This part closes the undriven end of a conveyor roller and carries its bearing. The datum is the end face of the roller tube.
- Tube: 50 mm outside, bored 46.5 mm for 16 mm from the datum. The part must stay in it without screws and set its own depth against the end face.
- Bearing: 12 x 24 x 6 mm, sealed, with C3 play. Its inward face lies 3 mm inside the datum. Support the outer ring there and stay clear of the inner ring, 15.8 mm across.
- A fixed axle passes through, 14 mm across behind the bearing and 12 mm from the bearing outward.
- A fixed steel strip stands 6 mm outside the datum.
- Load: 150 N across the axis, at 0.2 m/s roller surface speed.
- Indoors, dry. 600 a year.

The bearing has to straddle the tube's end face, and the load is only 150 N. A plug of 6061 turned from bar does this: it cuts fast, and nothing here wears against it.

The plug is 46.58 mm, so it presses into the 46.5 mm bore with 0.08 mm of interference. It is 15 mm long, 1 mm short of the bore's end, so the 50 mm rim always seats on the tube first. A taper at its nose starts it straight.

The rim is 3 mm thick and leaves 3 mm to the fixed strip. From its outer face the bearing seat goes in 6 mm, which puts the floor 3 mm inside the datum. The seat is 23.99 mm for a light press, and the bearing's C3 play allows for that. Behind it the bore is 20 mm: a 2 mm ledge for the outer ring, clear of the inner ring, and 3 mm of air round the axle. Anodising finishes it, with the fits masked.

The model, in build123d:

```python
"""Roller cap."""

from build123d import *

LEAD_IN = 0.5
ROLLER_D = 50
RIM_T = 3
PLUG_L = 15
PLUG_D = 46.58
ROLLER_BEARING = (12, 15.8, 24, 6)
ROLLER_SEAT = 23.99
HUB_BORE = 20


def turned(outline, mode=Mode.ADD):
    """Revolves (diameter, z) points about z."""
    with BuildSketch(Plane.XZ, mode=Mode.PRIVATE) as sketch:
        Polygon(*[(d / 2, z) for d, z in outline], align=None)
    revolve(sketch.sketch, Axis.Z, mode=mode)


def seat(d, z, depth):
    """A bore with a lead-in at z; a negative depth goes down."""
    turned([(0, z), (d + 2 * LEAD_IN, z), (d, z + LEAD_IN * depth / abs(depth)), (d, z + depth), (0, z + depth)], Mode.SUBTRACT)


PLUG = [(HUB_BORE, -PLUG_L), (PLUG_D - 2 * LEAD_IN, -PLUG_L), (PLUG_D, 3 * LEAD_IN - PLUG_L), (PLUG_D, 0), (ROLLER_D, 0), (ROLLER_D, RIM_T)]

with BuildPart() as cap:
    turned([*PLUG, (HUB_BORE, RIM_T)])
    seat(ROLLER_SEAT, RIM_T, -ROLLER_BEARING[3])

result = cap.part
```
